The top of a robot's base, which falls 6 degrees to the front, needs a removable plate on each side, 100 a year. In the plate's plane, with x from the robot's centreline and y rearward, the covers' edge runs through (293, -297), (295, -60), (285, 24) and (131, 253). A middle plate ends at x = 77.4, and a recess ahead of y = -73 is bounded by x = 107, flaring to 123 at the front. A fixed, upright 60 mm column stands at (110, 54), its y measured level, carrying a boot whose sole is at least 40 mm above the plate; the plate must come off with both in place. A 0.27 kg laser scanner, 62 mm wide and 28 deep, hangs beneath at (248, -229) from three M3 screws on a 53 mm circle, with its 40 mm dome above. Bosses for 2.9 mm tapping screws lie under a rubber sheet at (185, -286), (283, -140), (279, -15), (232, 82) and (150, 205). Rain falls on it; the rubber sheet fits tightly round column and scanner and keeps the water out of the base.

Removal shapes this plate more than load does. The column cannot be lifted out, so its hole is a slot 63 mm wide that runs out through the inner edge. The plate rises 30 mm, enough for the scanner to clear the edge, and then slides outward under the boot.

Left and right are mirror images. A flat plate with plain holes becomes its own mirror image when turned over, so I keep bends and countersinks out of it, and one cutting program serves both sides. For the same reason both faces are powder coated.

It is laser-cut from 3 mm 5052. The five screws stand 108 to 176 mm apart along the outer edge, too far for this plate to press the rubber evenly: it is tight at the screws, and barely pressed midway and along the inner edge. The fall to the front sheds the water over the sheet's edge, but driven rain can creep back under where the edge is barely pressed. So the sheet must be bedded on the covers and round the recess in a thin bead of butyl sealant, which stays soft and lets it be peeled up again; the plate itself still lifts off freely. The screws' holes are 3.8 mm. The dome gets a 41 mm hole, with three 3.4 mm holes round it for the scanner's screws. The inner edge stops 0.6 mm short of the middle plate.

CAD program (FreeCAD, mm):

```python
"""Side deck."""

import math
import FreeCAD as App
import Part
from FreeCAD import Vector

CLEAR = {2: 2.4, 2.5: 2.9, 3: 3.4, 4: 4.5, 5: 5.5, 6: 6.6, 8: 9}
STAND = (110, 54, 60)
BASE_DECK = ((293, -297, 46), (295, -60, 190), (285, 24, 27), (131, 253, 22))
DECK_SLOPE = 6
DECK_T = 3
DECK_SEAM = 78  # the deck comes off in three plates while the figure stands
WELL_HALF, WELL_FLOOR, WELL_BACK = (84, 107), ((-330, 218), (-72, 272)), -72
WELL_FLARE = (-276, 40)
LIDAR = (248, -229)
DOME_D = 40
LIDAR_PCD = 53
DECK_HOLE = 3.8
Z = Vector(0, 0, 1)


def polar(radius, angle, z=0):
    return Vector(radius * math.cos(math.radians(angle)), radius * math.sin(math.radians(angle)), z)


def circle_of(diameter, count, first=0, z=0):
    return [polar(diameter / 2, first + 360 * k / count, z) for k in range(count)]


def outline(corners):
    """A flat face through corners (u, v, radius), rounded at each."""
    points, edges, ends = [Vector(u, v, 0) for u, v, _ in corners], [], []
    for k, (_, _, r) in enumerate(corners):
        here = points[k]
        a, b = (points[k - 1] - here).normalize(), (points[(k + 1) % len(points)] - here).normalize()
        half = a.getAngle(b) / 2
        run = r / math.tan(half)
        ends.append((here + a * run, here + (a + b).normalize() * (r / math.sin(half) - r), here + b * run))
    for k, (start, middle, end) in enumerate(ends):
        edges.append(Part.Arc(start, middle, end).toShape())
        following = ends[(k + 1) % len(ends)][0]
        if (following - end).Length > 1e-6:
            edges.append(Part.LineSegment(end, following).toShape())
    return Part.Face(Part.Wire(edges))


def slot(start, end, width):
    a, b = Vector(*start), Vector(*end)
    along = (b - a).normalize() * (width / 2)
    across = Z.cross(along)
    return Part.Face(Part.Wire([
        Part.LineSegment(a - across, b - across).toShape(),
        Part.Arc(b - across, b + along, b + across).toShape(),
        Part.LineSegment(b + across, a + across).toShape(),
        Part.Arc(a + across, a - along, a - across).toShape(),
    ]))


def holes(spots, d, depth):
    """Cutters for holes from spots upwards."""
    return [Part.makeCylinder(d / 2, depth, s) for s in spots]


CORNER_DECK, FLANK_DECK = ((185, -286), (283, -140), (279, -15)), ((232, 82), (150, 205))


def well_edge():
    """The corners of the deck's edge along the well's left side, from its back to its mouth."""
    front, (start, more) = BASE_DECK[0][1], WELL_FLARE
    return [(WELL_HALF[1], WELL_BACK - 1, 4), (WELL_HALF[1], start, 4), (WELL_HALF[1] + more * (start - front) / (start - WELL_FLOOR[0][0]), front, 1)]


def lidar_screws(z=0):
    return circle_of(LIDAR_PCD, 3, 90, z)


def make_side_deck():
    """The left one; the right one is the same plate turned over."""
    back, stand_y = BASE_DECK[-1][1], STAND[1] / math.cos(math.radians(DECK_SLOPE))
    lidar = Vector(*LIDAR, 0)
    plate = outline([*BASE_DECK, (DECK_SEAM, back, 1), (DECK_SEAM, WELL_BACK - 1, 1), *well_edge()]).extrude(Z * DECK_T)
    cutters = [
        Part.makeCylinder((DOME_D + 1) / 2, DECK_T, lidar),
        slot((0, stand_y, 0), (STAND[0], stand_y, 0), STAND[2] + 3).extrude(Z * DECK_T),
    ]
    cutters += holes([lidar + s for s in lidar_screws()], CLEAR[3], DECK_T)
    cutters += holes([Vector(*at, 0) for at in CORNER_DECK + FLANK_DECK], DECK_HOLE, DECK_T)
    return plate.cut(cutters).removeSplitter()


result = make_side_deck()
Part.show(result)
```
